The loading table of a pallet changer swings on a fixed 80 mm shaft. It hangs from two arms, 400 mm apart, and each arm ends in a hub. This is the hub.

Interfaces, from the hub's middle:
- Two 15 mm steel arm plates are welded round it, with their outer faces at 40 mm to each side. Their rounded ends have a radius of 95 mm, and their holes are cut to suit the hub.
- A flanged bronze bush enters from each end: 90 mm outside with a press fit in H7, 30 mm long, its flange 105 mm across.
- A grease nipple with M6 thread must feed both bushes.

Each hub carries up to 75 kN across the shaft while the table swings slowly through 105°. Both hubs must run in line after the arms are welded. The yearly need is 80.

Welding will pull the arms, so a finished bore would not stay in line. The hub is turned from hollow S355 bar with stock left inside, and both hubs are bored to 90 mm H7 on one bar once the table is welded.

At 130 mm outside, 20 mm of wall remains round the bushes and 30 mm of plate round the hub. The length is 84 mm, 2 mm proud of each arm plate. Two 30 mm bushes then leave a 24 mm chamber between them. One radial M6 hole in the middle fills it with grease, which reaches both bushes.

On the 80 mm shaft the bushes see 75 kN / (2 × 30 × 80 mm²) = 16 MPa, moderate for bronze at this speed. All edges have 1 mm chamfers, which also start the bushes.

The part in CadQuery (millimetres):

```python
"""Table hub."""

import cadquery as cq

HUB_D = 130
BUSH_D = 90
HUB_LENGTH = 84
CHAMFER = 1
TAPPED_D = 6
TAPPED_DEPTH = (HUB_D - BUSH_D) / 2 + 1

piece = (
    cq.Workplane("XY")
    .circle(HUB_D / 2)
    .circle(BUSH_D / 2)
    .extrude(HUB_LENGTH / 2, both=True)
    .faces("|Z")
    .edges("%CIRCLE")
    .chamfer(CHAMFER)
)

tapped = (
    cq.Workplane("YZ", origin=(HUB_D / 2, 0, 0))
    .circle(TAPPED_D / 2)
    .extrude(-TAPPED_DEPTH)
)

result = piece.cut(tapped)
```
